We need a lid for the cable tray on a welding robot's turntable, 300 a year. It keeps spatter and dust off the junction block and leads, and must carry a hand leaning on it.

Datum is the swivel axis, with x forward and y left. The tray's machined rim is level. Its rear edge is an arc of 216 mm radius about the axis between y −108 and 108. From there it runs on straight, to x −174 at the right edge, which is at y −170, and to x −184 at y 120 on the left. The casting rises above the rim in front of x −66 and left of y 120, with an inside radius of 10 mm where the two faces meet. A motor well stands on the axis; keep everything within 84 mm of the axis clear.

The rim has six M4 threads, 9 deep: at x −158 and −88, each with y −160 and 111, and at x −200 with y ±54. Cables move just above the lid, so nothing may stand up from it.

A flat plate does this job, so I laser-cut it from 3 mm S235, then tumble and paint it. No bend is needed, because the rim carries it nearly all round.

The rear edge is an arc of 217.5 mm radius, which just covers the rim, and runs on straight at both ends as the rim does. The front edge is at x −68 and the left one at y 119, so 2 and 1 mm stay open to the rising casting, enough for the paint. The corner between them is cut off by 8 mm each way, to clear the casting's inside radius. An arc of 86 mm radius is cut out round the motor well.

Nothing may stand up, so the six M4 screws are countersunk. Their cones are 9 mm across and 2.2 deep, which leaves 0.8 mm of straight hole. That is why the plate is not thinner. Corners are rounded to 3 mm for the hands that lift it.

CAD program (OpenSCAD, mm):

```openscad
// Tray cover.

$fn = 96;

eps = 0.01;

CLEAR_4 = 4.5;
FLUSH_HEAD = 2.24;  // ISO 10642: the head, in diameters

function polar(r, angle) = [r * cos(angle), r * sin(angle)];

function grid(us, vs) = [for (u = us, v = vs) [u, v]];

TRAY_R = 218;
TRAY_SIDE = 168;
TRAY_FRONT = -68;
TRAY_COVER_T = 3;
TRAY_NOTCH_R = 86;
LEDGE_Y = 120;
TRAY_BOLTS = concat(grid([-158, -88], [-160, LEDGE_Y - 9]), [polar(207, 165), polar(207, 195)]);
CORNER_R = 3;

// Plan of the cable tray: an arc about the swivel axis between two wings.
module tray_outline(r, back, grow = 0) {
    side = TRAY_SIDE + 2 + grow;
    polygon(concat(
        [for (angle = [150:210]) polar(r + grow, angle)],
        [
            [back - grow, -side],
            [14 + grow, -side],
            [0, 100],
            [-50 + grow, side],
            [back - grow, side]
        ]
    ));
}

// A countersunk clearance hole, down from the face at z = 0.
module screw_hole(d, depth, cone) {
    rotate_extrude()
        polygon([
            [0, -depth - 1],
            [d / 2, -depth - 1],
            [d / 2, (d - cone) / 2],
            [cone / 2 + eps, eps],
            [0, eps]
        ]);
}

module plan() {
    offset(r = CORNER_R) offset(delta = -CORNER_R)
        difference() {
            intersection() {
                tray_outline(TRAY_R + 1, -176, -1.5);
                polygon([
                    [-TRAY_R - 9, -TRAY_R],
                    [TRAY_FRONT, -TRAY_R],
                    [TRAY_FRONT, LEDGE_Y - 9],
                    [TRAY_FRONT - 8, LEDGE_Y - 1],
                    [-TRAY_R - 9, LEDGE_Y - 1]
                ]);
            }
            circle(TRAY_NOTCH_R, $fn = 360);
        }
}

difference() {
    linear_extrude(TRAY_COVER_T) plan();

    // Screw holes
    for (p = TRAY_BOLTS)
        translate([p[0], p[1], TRAY_COVER_T])
            screw_hole(CLEAR_4, TRAY_COVER_T, 4 * FLUSH_HEAD);
}
```
